- One sheet of the stator core of an 8-pole, 12-coil servo motor. The stack is 70 mm long.
- Datum: the motor's axis.
- Outside: shrunk into an aluminium bore of 164.78 H7. At least 0.18 mm of interference is needed to keep its grip when hot.
- Inside: a rotor of 94.2 mm diameter turns at up to 4,500 rpm, so the field alternates at 300 Hz.
- Twelve coils, one to a tooth, are wound in place with 0.9 mm wire by a needle 2.9 mm wide.
- Plastic end caps locate on each tooth's centreline by a peg of up to 2.9 mm, 75 mm from the axis.
- Torque 60 N m at peak; core up to about 125 °C.
- The stack must be lined up, and its angle known when it is shrunk in.
- For 3,000 motors a year.

At 300 Hz, iron loss matters, so the sheet is 0.35 mm M270-35A; 200 make the stack. The volume pays for a progressive die, which also keeps bore and slots true to each other.

- **Outside:** 165 mm, toleranced 0 to +0.12, keeps 0.18 mm of interference in the largest bore.
- **Bore:** 96 mm leaves 0.9 mm to the rotor.
- **Teeth:** they are 14 mm wide and parallel. The ring behind the slots carries about half a tooth's flux, so some 7 mm is enough; it is 7.8 mm at mid-slot and 6.9 mm at the slot's corners.
- **Slot mouth:** 4 mm lets the 2.9 mm needle through, while the tooth tips spread on either side to collect flux.
- **Holes and notch:** twelve 3 mm holes at 75 mm radius take the cap pegs. One notch, 4 mm wide and 1.5 mm deep, lines up the sheets and sets the stack's angle in the shrinking fixture.

CAD program (FreeCAD, mm):

```python
"""Stator lamination."""

import math
import FreeCAD as App
import Part
from FreeCAD import Vector

STATOR_SHEET = 0.35
STATOR_D, STATOR_BORE = 165, 96
TEETH = 12
TOOTH_W = 14
SHOE_U = 52
TIP_U = 49.5
SLOT_MOUTH, SLOT_FLOOR, SLOT_R = 4, 74.7, 1
PEG_U = 75
PEG_D = 3
STACKING_NOTCH = (4, 1.5)                   # lines the sheets up, and clocks the leads in the shrinking fixture
TOOTH_PITCH = 360 / TEETH


def slot_corners(inset=0.0):
    """Half of a slot about +x, from the shoe's tip to the slot's floor; inset moves its walls inward."""
    half = math.radians(TOOTH_PITCH / 2)

    def in_slot(u, v):
        return (u * math.cos(half) + v * math.sin(half), v * math.cos(half) - u * math.sin(half))

    side = TOOTH_W / 2
    tip = (TIP_U, (TIP_U * math.sin(half) - SLOT_MOUTH / 2) / math.cos(half))
    slope = math.atan2(SHOE_U - TIP_U, tip[1] - side)
    shift = (inset * math.cos(slope), inset * math.sin(slope))
    knee = SHOE_U + shift[0] - (inset - shift[1]) * math.tan(slope)
    root = (SLOT_FLOOR - inset - (side + inset) * math.sin(half)) / math.cos(half)
    return [in_slot(tip[0] + shift[0], tip[1] + shift[1]), in_slot(knee, side + inset), in_slot(root, side + inset)]


def both_sides(half):
    return half + [(x, -y) for x, y in half[::-1]]


def slot_outline():
    """The slot about +x, open to the bore."""
    corners = both_sides([(STATOR_BORE / 2 - 2, -SLOT_MOUTH / 2), *slot_corners()])
    points = [Vector(x, y, 0) for x, y in corners]
    slot = Part.Face(Part.makePolygon(points + points[:1])).extrude(Vector(0, 0, STATOR_SHEET))
    upright = [e for e in slot.Edges if e.BoundBox.ZLength > STATOR_SHEET / 2]
    return slot.makeFillet(SLOT_R, [e for e in upright if e.CenterOfMass.x > corners[1][0] + 0.1])


origin, axis = Vector(0, 0, 0), Vector(0, 0, 1)

# the cylinders' seams are turned into the notch and into a slot, where they are cut away
disc = Part.makeCylinder(STATOR_D / 2, STATOR_SHEET).rotated(origin, axis, -90)
bore = Part.makeCylinder(STATOR_BORE / 2, STATOR_SHEET).rotated(origin, axis, TOOTH_PITCH / 2)
lamination = disc.cut(bore)

slot = slot_outline()
peg = Part.makeCylinder(PEG_D / 2, STATOR_SHEET, Vector(PEG_U, 0, 0))
cutters = []
for i in range(TEETH):
    cutters.append(slot.rotated(origin, axis, (i + 0.5) * TOOTH_PITCH))
    cutters.append(peg.rotated(origin, axis, i * TOOTH_PITCH))
cutters.append(Part.makeBox(STACKING_NOTCH[0], 2 * STACKING_NOTCH[1], STATOR_SHEET,
                            Vector(-STACKING_NOTCH[0] / 2, -STATOR_D / 2 - STACKING_NOTCH[1], 0)))
lamination = lamination.cut(cutters)

result = lamination
Part.show(result)
```
